- Job: brings a servo motor's torque to the input gears of a robot's elbow reducer, through a wall that keeps the gear oil away from the motor.
- Datum: the motor's mounting face.
- Motor shaft: 38 mm, 80 mm long, with a 10 × 8 × 63 mm key that starts at 10 mm, and an M12 thread in its end.
- Wall: a lip seal for a 55 mm shaft stands from 180 to 188 mm. This piece is pushed through it with the motor.
- Gears: module 2, 20°, made for 17 teeth, engaged from 218 to 240 mm.
- Torque: 54 N m at peak, often reversed; 3,000 rpm.
- Oil beyond the seal, dry air before it.
- 400 a year.

The teeth need a hard skin over a tough core, and the seal's lip needs a hard, smooth track. 16MnCr5 gives both: turned, keyed, hobbed, case-hardened and ground.

- **Hub:** 55 mm from 5 to 195 mm, so one diameter holds the shaft and passes the seal. A cone 5 mm long at its end opens the lip.
- **Neck:** 28 mm, just under the teeth's 29 mm root, up to 218 mm. A 50 mm hob runs out over it before it meets the hub: at full depth it reaches 21 of the neck's 23 mm. A 63 mm hob would cut 1 mm deep into the seal's cone.
- **Teeth:** 17 of module 2, 38 mm outside and 22 mm wide. The force is 54 / 0.017 = 3.2 kN. If one mesh took it all, the root would see about 240 MPa.
- **Shaft end:** a 38.02 mm bore with a keyway, which opens at 75 mm into a groove of 46 mm diameter that goes on to the bore's floor at 80 mm. Without the groove the keyway would end blind, 5 mm short of the floor, and a slotting tool would have nowhere to run out or shed its chip. The groove is turned before the keyway is cut. It clears the keyway's corners, which lie on a 45.7 mm circle, and leaves 4.5 mm of wall. The key drives; a long M12 screw through a 13.5 mm bore only holds the pinion on. The flat tooth end gives a sealing ring a seat under its head, so oil can't creep down the screw.

The part in CadQuery (millimetres):

```python
"""Long pinion."""

import math
import cadquery as cq

SEAL_LEAD = (1.9, 5)  # (across, along)
SHAFT, STUB, KEY = 38, 80, (10, 8, 63)  # shaft ends DIN 748
SCREW_HOLE = 13.5  # M12, for the centre threads DIN 332-2
PINION_START = 5  # from the motor's flange
KEY_GROOVE_D = 46  # at the bore's floor; the tool that slots the keyway runs out into it
HUB, HUB_END = 55, 195  # its seal sits in the wall that shuts the oil off from the forearm
NECK, TEETH_FROM, LONG = 28, 218, 240  # the hob runs out over its neck
MODULE, TEETH = 2, 17
END_CHAMFER = 0.5


def teeth(module, count):
    """An involute outline of 20 degrees, a tooth on x."""
    pitch = module * count / 2
    base, root, tip = pitch * math.cos(math.radians(20)), pitch - 1.25 * module, pitch + module

    def involute(r):
        a = math.acos(min(base / r, 1))
        return math.tan(a) - a

    flank = [(r, math.pi / (2 * count) + involute(pitch) - involute(r))
             for r in (root, base, (base + pitch) / 2, pitch, (pitch + tip) / 2, tip)]
    sides = [*((r, -a) for r, a in flank), *reversed(flank)]
    return [(r * math.cos(k * math.tau / count + a), r * math.sin(k * math.tau / count + a))
            for k in range(count) for r, a in sides]


# DIN 6885: width, from the axis to its floor, and where it ends
wide, deep, end = KEY[0], SHAFT / 2 + 3.3, 10 + KEY[2] + 2

bore_r = (SHAFT + 0.02) / 2
bore = (
    cq.Workplane("XZ")
    .polyline([
        (0, PINION_START),
        (bore_r + END_CHAMFER, PINION_START),
        (bore_r, PINION_START + END_CHAMFER),
        (bore_r, end),
        (KEY_GROOVE_D / 2, end),
        (KEY_GROOVE_D / 2, STUB),
        (SCREW_HOLE / 2, STUB),
        (SCREW_HOLE / 2, LONG),
        (0, LONG),
    ])
    .close()
    .revolve(360, (0, 0, 0), (0, 1, 0))
)

toothing = (
    cq.Workplane("XY", origin=(0, 0, TEETH_FROM))
    .polyline(teeth(MODULE, TEETH))
    .close()
    .extrude(LONG - TEETH_FROM)
)

key_slot = cq.Workplane("XY").box(deep, wide, end + 1, centered=(False, True, False))  # on into the groove

result = (
    cq.Workplane("XZ")
    .polyline([
        (0, PINION_START),
        (HUB / 2 - END_CHAMFER, PINION_START),
        (HUB / 2, PINION_START + END_CHAMFER),
        (HUB / 2, HUB_END - SEAL_LEAD[1]),
        (HUB / 2 - SEAL_LEAD[0], HUB_END),
        (NECK / 2, HUB_END),
        (NECK / 2, TEETH_FROM),
        (0, TEETH_FROM),
    ])
    .close()
    .revolve(360, (0, 0, 0), (0, 1, 0))
    .union(toothing)
    .cut(bore)
    .cut(key_slot)
)
```
